An air damper in a chemical cabinet has a clear PVC disc, 256 mm across and 6 mm thick, screwed onto an M16 x 2 PVC spindle. When the knob is turned, the disc must turn with the spindle and not creep along it. The part asked for locks it from behind.

- Mates with the M16 x 2 thread, of which 10 mm stands out behind the disc, and with the disc's flat rear face.
- Should also steady the disc against wobble.
- Tightened by hand at assembly, and undone by hand if the disc is replaced.
- Load: about 6 N of air pull on the disc, and finger torque.
- Acid vapour is present; metal is not wanted here.
- Yearly need: 40.

This is a lock nut: tightened against the disc, it jams both threads on the spindle. PVC matches the disc and the spindle and resists the vapour. Forty a year are turned from bar and tapped.

It is 8 mm thick, which gives four turns of thread and leaves 2 mm of the spindle showing, so the thread is fully used. The diameter is 50 mm, far more than the thread needs. That gives fingers a rim to grip without a spanner, and a broad face that steadies the thin disc, whose own thread is only 6 mm long. The rear edge has a 2 mm chamfer; the front face stays flat to its full diameter, where it bears on the disc.

The model, in build123d:

```python
"""Damper hub. The lock nut behind the disc."""

from build123d import *

SPINDLE_D = 16


def outline_on(plane, corners):
    """A sketch of corners (u, v), or (u, v, radius) where the corner is round."""
    with BuildSketch(plane, mode=Mode.PRIVATE) as outline:
        Polygon(*[c[:2] for c in corners], align=None)
        for u, v, radius in (c for c in corners if len(c) == 3):
            fillet(outline.vertices().sort_by_distance((u, v, 0))[0], radius)
    return outline.sketch


def turned(*profile, mode=Mode.ADD):
    """Revolves an outline of radius and z about the z axis."""
    revolve(outline_on(Plane.XZ, profile), Axis.Z, mode=mode)


HUB_T = 8

with BuildPart() as piece:
    turned((SPINDLE_D / 2, 0), (25, 0), (25, HUB_T - 2), (23, HUB_T), (SPINDLE_D / 2, HUB_T))

result = piece.part
```
